Two vents in a wafer box's door each hold a thin membrane under an O-ring and a loose guard. We need the piece that closes the vent from outside and presses the guard home, 400,000 a year.

Depths are from the door's face. The polycarbonate door has a recess 49 mm across and 2.3 mm deep, then an M44 x 1.5 thread down to depth 9.25. The guard is 41.6 mm across, its top lies at depth 7.45 when seated, and it is open only within 14.8 mm of the centre. It must be pushed down its last 0.45 mm to squeeze the ring. Air has to pass, but nothing poked in from outside may reach the membrane. The face must stay flush for the load port. Service staff change filters with a coin; no grease.

A dry thread that is opened now and then suits polypropylene running in the harder polycarbonate. I injection mould the cap with two slides for the M44 x 1.5 thread, so nothing is cut afterwards.

The head is 48 mm across and 2 mm thick and ends flush with the door. It stays 0.3 mm clear of the recess floor, because the cap has to stop on the guard and not on the door. Its threaded skirt reaches depth 7.45 and is bored to 38.8 mm, so it presses a ring about 1.4 mm wide on the guard's edge.

Six air holes of 2.5 mm sit 17 mm from the centre, over the solid part of the guard. A wire pushed straight through one meets plastic. Under a plain head, a thin wire that leans inward would not: from the hole's inner edge, 15.75 mm out, it needs only 0.95 mm over the 5.45 mm between head and guard, or 10 degrees, to miss the solid part and reach the membrane, and the hole lets it lean far more. So the head has a round collar on its underside, 31 mm across outside and 1.2 mm thick at its root, down to depth 6.95. A straight wire that just clears the collar lands 15.3 mm or more from the centre, which is solid even when the guard sits 0.4 mm off centre in the thread. Air turns inward through the 0.5 mm left under the collar, about 47 mm² or one and a half times the area of the six holes. The coin slot is 18 x 2.5 mm and blind. A thickened strip behind it leaves 1.5 mm of floor, so the slot does not leak or weaken the head.

The part in build123d (millimetres):

```python
"""Filter cap. Screws down on the guard, whose rim lies under the six air holes. The coin slot is blind."""

from build123d import *

VENT_D = 44
VENT_FLOOR = -11
MEMBRANE_T = 0.2
RING_D = 32
RING_ROOM = 1.55
VENT_STEP = VENT_FLOOR + MEMBRANE_T + RING_ROOM
CAP_HEAD = (48, 2)
GUARD_T = 1.8
COLLAR_GAP = 0.5  # air passes here, between collar and guard


def level(z):
    return Plane.XY.offset(z)


(head, head_t), end, bore = CAP_HEAD, VENT_STEP + GUARD_T, VENT_D / 2 - 2.6
with BuildPart() as cap:
    with BuildSketch(Plane.XZ):
        Polygon((0, 0), (head / 2, 0), (head / 2, -head_t), (VENT_D / 2, -head_t), (VENT_D / 2, end), (bore, end), (bore - 0.1, -head_t), (0, -head_t))
    revolve(axis=Axis.Z)
    with BuildSketch(level(-head_t)):
        SlotOverall(21, 5.5)
    extrude(amount=-head_t, taper=2)
    with BuildSketch(level(-head_t)):  # collar that stops a wire leaning inward from an air hole
        Circle(RING_D / 2 - 0.4)
        Circle(RING_D / 2 - 1.6, mode=Mode.SUBTRACT)
    extrude(amount=end + COLLAR_GAP + head_t, taper=1)
    with BuildSketch():
        SlotOverall(18, 2.5)
    extrude(amount=-2.5, taper=2, mode=Mode.SUBTRACT)
    with PolarLocations(RING_D / 2 + 1, 6):
        Hole(1.25, head_t)

result = cap.part
```
